Each end of each stator tooth needs a cap that keeps the coil off the iron and in shape: 72,000 a year for 3,000 motors with twelve teeth.

Measure from the end face of the core and along the tooth from the motor's axis. The tooth is 9 mm wide and the coil lies on it between radii 36.7 and 49.8 mm. Insulating film stands 2.5 mm out of the core along both flanks of the tooth. The coil is 24 turns of 1.34 mm enamelled wire, stacked up to four layers at the outer end and two at the inner end. At one end of the core, a flat connection board rests 10 mm above it, over the coils.

The rotor space ends at radius 35.25 mm, and the housing begins at 53.2 mm. Neighbouring teeth are 30 degrees apart. The winding may reach 130 °C, and it is varnished afterwards.

The wire needs a rounded saddle and a wall at each end of it. One moulding gives all three, in flame-retardant PBT with 30% glass, which suits the quantity and the heat.

The saddle is 9 mm wide, like the tooth, so the standing film on both flanks locates it. It is 3.8 mm high, which keeps the wire well clear of the iron. Its upper edges are rounded at 1.3 mm, so the first layer bends round about one wire diameter.

The outer cheek is 2 mm thick, 22 mm wide and 10 mm high: it retains all four layers and carries the board. The inner cheek needs to hold only two layers, so 1.2 x 15 x 7.5 mm is enough, and it stays outside the rotor space. Both cheeks have 1° draft. The mould parts at the flat face that lies on the core, so there is no undercut.

CAD program (OpenSCAD, mm):

```openscad
// Tooth insulator. Caps one end of a tooth: a saddle for the wire between two cheeks, located by the film that stands out of the core.
// x runs outward along the tooth, and x = 0 lies 43.25 mm from the motor's axis; z = 0 is the end face of the core.

$fn = 96;

TOOTH_W = 9;
SLOT_IN = 36.7;
SLOT_OUT = 49.8;
CUFF = 2.5;
SADDLE_R = 1.3;
CHEEK_H = 10;
INNER_CHEEK_H = 7.5;

length = SLOT_OUT - SLOT_IN;

module saddle() {
    rotate([90, 0, 90])
        linear_extrude(length + 1, center = true)
            hull() {
                translate([-TOOTH_W / 2, 0])
                    square([TOOTH_W, CUFF]);
                for (side = [-1, 1])
                    translate([side * (TOOTH_W / 2 - SADDLE_R), CUFF])
                        circle(SADDLE_R);
            }
}

// A plate centred on the origin, its four sides leaning in by taper degrees
module cheek(thickness, width, height, taper = 1) {
    inset = 2 * height * tan(taper);
    linear_extrude(height, scale = [1 - inset / thickness, 1 - inset / width])
        square([thickness, width], center = true);
}

union() {
    saddle();
    translate([-length / 2 - 1.2 / 2, 0, 0])
        cheek(1.2, 15, INNER_CHEEK_H);
    translate([length / 2 + 2 / 2, 0, 0])
        cheek(2, 22, CHEEK_H);
}
```
